Please design the protective earth path of a servo motor, from its power socket to the metal rear bracket. Heights are from the motor axis, sideways positions from the vertical centre plane, fore and aft from the socket's middle plane.

In the socket it is a blade, 2.4 fore and aft by 0.8 thick, 8.75 to the side. Its tip is at 39.8, so that it mates before the live blades at 38.6. It passes up through a slot in plastic whose underside is at 31.8, and is later sealed in epoxy.

The bracket's flat face is 3.8 behind the middle plane. An M3 screw comes through it from behind, at height 18 and 18 to the same side, tightened to 0.5 N m. There is no access from the front to hold a nut.

The path must not depend on solder. One a motor, 30,000 a year.

Every joint in an earth path can fail, so this is one piece of tinned C260 brass, 0.8 thick, with a single screwed joint at the bracket.

The blade is pointed, and its stem widens under the plastic to a shoulder that takes the pull of unplugging. Lower down a 4 mm strip runs back and bends once through 90°, at an inner radius of 0.8. It then lies flat against the bracket. From there an arm 3.6 wide slants down to a 7 mm eye at the screw. The arm's section, 2.9 mm², is larger than the blade's 1.9.

Since no nut can be held, the eye carries the thread. A collar drawn 1 mm forward makes it 1.8 long, over three turns of M3. At 0.5 N m the screw pulls about 0.5 / (0.2 x 0.003) = 830 N and draws the eye onto bare metal. Blanking, drawing, tapping and bending follow one another on the strip.

CAD program (CadQuery, mm):

```python
"""Earth contact."""

from math import atan2, cos, degrees, dist, radians, sin
import cadquery as cq

HOUSING_BACK = -86.5
PORT_AT = -82.7
CONTACTS, CONTACT_PITCH, BLADE_W, BLADE_T, BLADE_POINT = 6, 3.5, 2.4, 0.8, 0.5
EARTH_TOP = 39.8
SHOULDER_W = 1.2
EARTH_ARM_AT, EARTH_ARM_W, EARTH_EYE_D, EARTH_COLLAR_H = 23, 4, 7, 1
PORT_BOSS_UNDER = 31.8
SCREW_CIRCLE = 25.5
EARTH_ANGLE = 135


def polar(r, angle):
    return r * cos(radians(angle)), r * sin(radians(angle))


EARTH_SCREW = polar(SCREW_CIRCLE, EARTH_ANGLE)
CONTACTS_AT = [((CONTACTS - 1) / 2 - k) * CONTACT_PITCH for k in range(CONTACTS)]  # U, V, W, two idle, earth


def blade_outline(top, foot):
    """A pointed blade, which its slot keeps from turning, on a stem whose shoulder stops under the socket's floor."""
    side = BLADE_W / 2
    return (
        cq.Workplane("XY")
        .polyline([
            (-side, foot),
            (side + SHOULDER_W, foot),
            (side + SHOULDER_W, PORT_BOSS_UNDER),
            (side, PORT_BOSS_UNDER),
            (side, top - BLADE_POINT),
            (side - BLADE_POINT, top),
            (-side + BLADE_POINT, top),
            (-side, top - BLADE_POINT),
        ])
        .close()
    )


def earth_arm(plane):
    """The earth contact beyond its bend, which ends at x = 0, and the middle of its eye."""
    eye = (CONTACTS_AT[-1] - 1.5 * BLADE_T - EARTH_SCREW[0], EARTH_SCREW[1])
    start = (EARTH_ARM_W / 2, EARTH_ARM_AT)
    slot_w = EARTH_ARM_W - 0.4
    foot_l = EARTH_ARM_W / 2 + BLADE_T
    arm = (
        cq.Workplane(plane)
        .moveTo((start[0] + eye[0]) / 2, (start[1] + eye[1]) / 2)
        .slot2D(dist(start, eye) + slot_w, slot_w, degrees(atan2(eye[1] - start[1], eye[0] - start[0])))
        .extrude(-BLADE_T)
        .moveTo(foot_l / 2, EARTH_ARM_AT)
        .rect(foot_l, EARTH_ARM_W)
        .extrude(-BLADE_T)
        .moveTo(*eye)
        .circle(EARTH_EYE_D / 2)
        .extrude(-BLADE_T)
    )
    return arm, eye


def make_earth_contact():
    """One piece from the socket's longest blade to a tapped eye, which the earth screw draws onto the rear bracket.

    x runs forward from the socket's middle plane, y up from the motor axis, and z outward from the blade's inner face, which lies 8.35 to the side of the centre plane.
    """
    back = HOUSING_BACK - PORT_AT
    bend = back + 2 * BLADE_T
    arm_plane = cq.Plane(origin=(back, 0, 2 * BLADE_T), xDir=(0, 0, 1), normal=(-1, 0, 0))
    arm, eye = earth_arm(arm_plane)

    blade = (
        blade_outline(EARTH_TOP, EARTH_ARM_AT - EARTH_ARM_W / 2)
        .extrude(BLADE_T)
        .moveTo(bend / 2, EARTH_ARM_AT)
        .rect(-bend, EARTH_ARM_W)
        .extrude(BLADE_T)
    )
    corner = (
        cq.Workplane("YZ", origin=(bend, 0, 0))
        .moveTo(EARTH_ARM_AT, BLADE_T / 2)
        .rect(EARTH_ARM_W, BLADE_T)
        .revolve(90, (0, 2 * BLADE_T, 0), (1, 2 * BLADE_T, 0))
    )
    arm = (
        arm.moveTo(*eye)
        .circle((3 + BLADE_T) / 2)
        .extrude(-(BLADE_T + EARTH_COLLAR_H))
        .moveTo(*eye)
        .circle(1.5)  # M3
        .cutBlind(-(BLADE_T + EARTH_COLLAR_H))
    )
    return blade.union(corner).union(arm)


result = make_earth_contact()
```
